- Cools a rectifier in a sealed control box on a rail cart, from outside the box's upright back wall.
- Datum: the rectifier's centre on the wall's outer face, x horizontal, y up.
- The rectifier's body is 48 × 86 mm. Between it and the wall's outer face lie 6.35 mm of aluminium plate and 2.28 mm of steel sheet.
- Inside, other modules leave x = −47 to 51 free for anything that comes through the wall. The box must stay dust-tight.
- Outside, a steel beam stands 40 mm from the wall.
- Heat: 150 W for a quarter of the time, in runs of up to 4 minutes, in air up to 40 °C, without a fan. Mill dust.
- 60 a year.

Natural draught rises, so the fins must stand upright and be open at both ends. An extruded 6063 profile gives that at once; it is sawn to 150 mm.

Fifteen fins at 14 mm pitch on an 8 mm base make it 199 mm wide and 32 mm deep, which leaves 8 mm to the beam. Gaps of 11 mm between the thin fins are slow to clog. The surface is about 0.14 m². For the mean 38 W at 6 W/m²K it runs some 45 K above the air. A 4-minute run swings that by about 12 K either way, since 1.3 kg of aluminium stores 1.1 kJ/K.

Screws come from inside, at x = ±42 and y = ±60, clear of the other modules. There the fins are 12 mm thick instead of 3 mm, so M5 threads can go 13 mm deep and end blind. A countersink round each holds an O-ring that seals the wall's hole.

CAD program (CadQuery, mm):

```python
"""Heat sink."""

import cadquery as cq

CORDS, CORD_SEAT = {10: 2, 5: 1.5}, 1.4  # O-ring round each screw through the box's back, in a countersink so many cords deep
SINK_L = 150
SINK_H = 32
SINK_BASE = 8
SINK_TAP = 13
FINS, FIN_T, FIN_PITCH, SCREW_FIN, SCREW_FIN_T, SINK_SCREW_Y = 15, 3, 14, 3, 12, 60
SINK_SCREWS = [(x * SCREW_FIN * FIN_PITCH, y * SINK_SCREW_Y) for x in (-1, 1) for y in (-1, 1)]
PITCH = {3: 0.5, 4: 0.7, 5: 0.8, 6: 1, 8: 1.25, 10: 1.5, 12: 1.75, 16: 2, 20: 2.5}


def core_hole(d, pitch=None):
    return round(d - (pitch or PITCH[d]), 1)


def tapped_holes(body, places, d, depth):
    """Blind threads, each with three pitches of core hole under it.

    Countersinks in z = 0 for the O-rings round screws of diameter d.
    """
    deep = CORD_SEAT * CORDS[d]
    return (
        body.faces(">Z").workplane(origin=(0, 0, 0))
        .pushPoints(places)
        .cskHole(d, d + 2 * deep, 90, depth)
        .faces(">Z").workplane(origin=(0, 0, 0))
        .pushPoints(places)
        .hole(core_hole(d), depth + 3 * PITCH[d])
    )


def sink_section():
    """Corners of the heat sink's profile: its face on z = 0, fins under it, two of them thick enough for the screws."""
    fins = [(k * FIN_PITCH, (SCREW_FIN_T if abs(k) == SCREW_FIN else FIN_T) / 2) for k in range(-(FINS // 2), FINS // 2 + 1)]
    comb = [corner for x, half in fins for corner in ((x - half, -SINK_BASE), (x - half, -SINK_H), (x + half, -SINK_H), (x + half, -SINK_BASE))]
    return [(comb[0][0], 0), *comb[1:-1], (comb[-1][0], 0)]


sink = cq.Workplane("XZ").polyline(sink_section()).close().extrude(SINK_L / 2, both=True)
sink = tapped_holes(sink, SINK_SCREWS, 5, SINK_TAP)

result = sink
```
